A satellite receiver needs open sky, so on this small quadcopter it rides behind the tail, and this part holds it there. The datum is the deck's top, midway between two round posts, 3.5 mm across and 16 mm apart, that rise from it; the module goes behind them, and the deck ends 3.5 mm behind their centres. It is 18 x 18 mm and 4.3 mm thick, weighs 4.5 g, and has a 0.4 mm bevel round its upper face and a feed point 0.3 mm high on top. Four 0.7 mm wires reach it from the front. In flight the nose drops by anything from 0 to 30°, and the module should then look upward as nearly as possible. The aircraft stands 1.5° tail-down, with the deck 7.7 mm above the ground at the posts, and landings are rough. The module must go in and out without tools. Build rate: 6,000 a year.

Rough landings and a module that snaps in both ask for a soft material, so the cradle is moulded in TPU.

Two eyes, 6.4 mm high, slide over the posts. Their 3.25 mm bores are 0.25 mm under the posts' size and hold by grip alone, and having two of them stops the cradle from turning.

From the eyes a shelf, 21.2 x 25 mm, slopes down 15° toward the tail. It lies level when the nose is 15° down, so over the whole range the module is never more than 15° off. On flat ground its rear end stays about 1 mm clear; on rough ground it touches and gives.

The pocket is 4.6 mm deep, so the feed point doesn't stand out, and 17.75 mm wide, a light squeeze on the module. Along each side a 12 mm lip closes over the bevel. Below it 1.2 mm of floor remains. A 5 mm notch in front lets the wires in. In the mould, the lips and the front wall strip off the core.

The model, in CadQuery:

```python
"""GPS cradle. A shelf on the tail standoffs; a lip on each side closes over the module's bevel.

The datum, on the deck's top midway between the posts, lies at (0, 64, 10.5); y points to the tail and z up.
"""

import cadquery as cq

PLATE = 1.5
ARM_T = 3
BOTTOM_Z = 4.5
ARM_Z = BOTTOM_Z + PLATE
CENTRE_Z = ARM_Z + ARM_T
DECK_Z = CENTRE_Z + PLATE
TAIL_POST = (8, 64)
POST_D = 3.5
SOFT_GRIP = 0.25
EYE_BORE = POST_D - SOFT_GRIP
CRADLE_AT, CRADLE_TILT, CRADLE_W, CRADLE_L, CRADLE_H, CRADLE_EYE_D = (0, 70, 16.9), 15, 21.2, 25, 5.8, 7
GPS_W, GPS_H, GPS_FROM, GPS_SUNK, GPS_BEVEL = 18, 4.6, 5.2, 0.3, 0.4
LIP_L = 12


def pair(*points):
    """Each point and its mirror image across x = 0."""
    return [(s * x, y) for x, y in points for s in (1, -1)]


def whole(half):
    """The corners of a symmetric outline from those of its +x half."""
    return [*half, *((-x, *rest) for x, *rest in reversed(half) if x)]


SHELF = cq.Plane(cq.Location(CRADLE_AT, (-CRADLE_TILT, 0, 0)))


def cradle_pocket():
    """The module's seat, and the notch for its cable."""
    seat = (
        cq.Workplane(SHELF)
        .center(0, GPS_FROM + GPS_W / 2)
        .placeSketch(cq.Sketch().rect(GPS_W - SOFT_GRIP, GPS_W).vertices().fillet(1))
        .extrude(-GPS_H)
    )
    notch = cq.Workplane(SHELF).center(0, GPS_FROM / 2).rect(5, GPS_FROM + 2).extrude(-GPS_H + 1.5)
    return seat.union(notch)


x, y = TAIL_POST
shelf = (
    cq.Workplane(SHELF)
    .center(0, CRADLE_L / 2)
    .placeSketch(cq.Sketch().rect(CRADLE_W, CRADLE_L).vertices(">Y").fillet(1.8))
    .extrude(-CRADLE_H)
)
arms = (
    cq.Workplane("XY", origin=(0, 0, DECK_Z))
    .polyline(whole([(3.5, CRADLE_AT[1] - 0.5), (x - 3, y), (CRADLE_W / 2, y), (CRADLE_W / 2, CRADLE_AT[1]), (3.5, CRADLE_AT[1])]))
    .close()
    .extrude(CRADLE_AT[2] - DECK_Z)
)
eyes = (
    cq.Workplane("XY", origin=(0, 0, DECK_Z))
    .pushPoints(pair(TAIL_POST))
    .circle(CRADLE_EYE_D / 2)
    .extrude(CRADLE_AT[2] - DECK_Z)
)
bores = (
    cq.Workplane("XY", origin=(0, 0, DECK_Z))
    .pushPoints(pair(TAIL_POST))
    .circle(EYE_BORE / 2)
    .extrude(CRADLE_AT[2] - DECK_Z)
)

edge, wall = GPS_W / 2 - GPS_BEVEL, GPS_W / 2 + GPS_BEVEL
lip = (
    cq.Workplane(cq.Plane(SHELF.toWorldCoords((0, GPS_FROM + GPS_W / 2, 0)), SHELF.xDir, SHELF.yDir * -1))
    .polyline([(wall, 0), (edge, 0), (edge, -GPS_SUNK), (wall, -GPS_SUNK - 2 * GPS_BEVEL)])
    .close()
    .extrude(LIP_L / 2, both=True)
)

result = (
    shelf.union(arms)
    .union(eyes)
    .cut(cradle_pocket())
    .union(lip)
    .union(lip.mirror("YZ"))
    .cut(bores)
)
```
